Inside a rover's electronics box, a motor drive board has to sit above other equipment and come out of its way for service. Design what carries it. Sizes are from the middle of the box's opening.

- Board: 132 x 40 x 1.6 mm, its middle 6.5 mm up. M3 holes 54 mm to either side and 16 mm above and below its own middle. Solder pins stand 3 mm out behind.
- Box: four posts with M3 threads, 74 mm to either side and 22 mm up and down.
- The opening is 57 mm high, and 159 mm long at its corners.
- Leads up to 4 mm thick pass to the equipment behind, between 60 mm left and 5 mm left, and no higher than 17 mm below the middle.
- Vibration from rough ground.
- Two a rover, 100 a year.

I print this as a plate with bosses, in PA12. At 100 a year that needs no tool, and plastic can't short the solder pins.

The plate is 157 x 54 x 2, so it passes the 159 x 57 opening with 1 mm or more on every side. Four 3.4 holes take the screws into the posts.

Four bosses, 8 across, lift the board by 4 mm, which leaves 1 mm behind its pins. Their 4 mm holes run right through boss and plate, so short brass inserts can be melted in and the board screwed on again and again.

The lower edge is cut away from 66 left to 30 right, up to 16 below the middle. The leads pass there, and the cut still stops 2.5 short of the lower bosses. The corners stay whole for the screws.

The part in CadQuery (millimetres):

```python
"""Tray. x = y = 0 is the middle of the box's opening; z = 0 is the back of the plate, and z runs out of the box."""

import cadquery as cq

TRAY_L = 157
TRAY_H = 54
TRAY_T = 2
BOSS_H = 4
TRAY_HOLES = [(x, y) for x in (-74, 74) for y in (-22, 22)]
BOARD_Y = 6.5
BOARD_HOLES = [(x, y) for x in (-54, 54) for y in (-16, 16)]

bosses = [(x, y + BOARD_Y) for x, y in BOARD_HOLES]
tray = (
    cq.Workplane("XY")
    .rect(TRAY_L, TRAY_H)
    .extrude(TRAY_T)
    .moveTo((-66 + 30) / 2, (11 - TRAY_H) / 2)
    .rect(30 + 66, 11)
    .extrude(TRAY_T, combine="cut")  # leads to the equipment behind
    .pushPoints(bosses)
    .circle(8 / 2)
    .extrude(TRAY_T + BOSS_H)
    .pushPoints(bosses)
    .circle(4 / 2)
    .extrude(TRAY_T + BOSS_H, combine="cut")
    .pushPoints(TRAY_HOLES)
    .circle(3.4 / 2)
    .extrude(TRAY_T, combine="cut")
)

result = tray
```
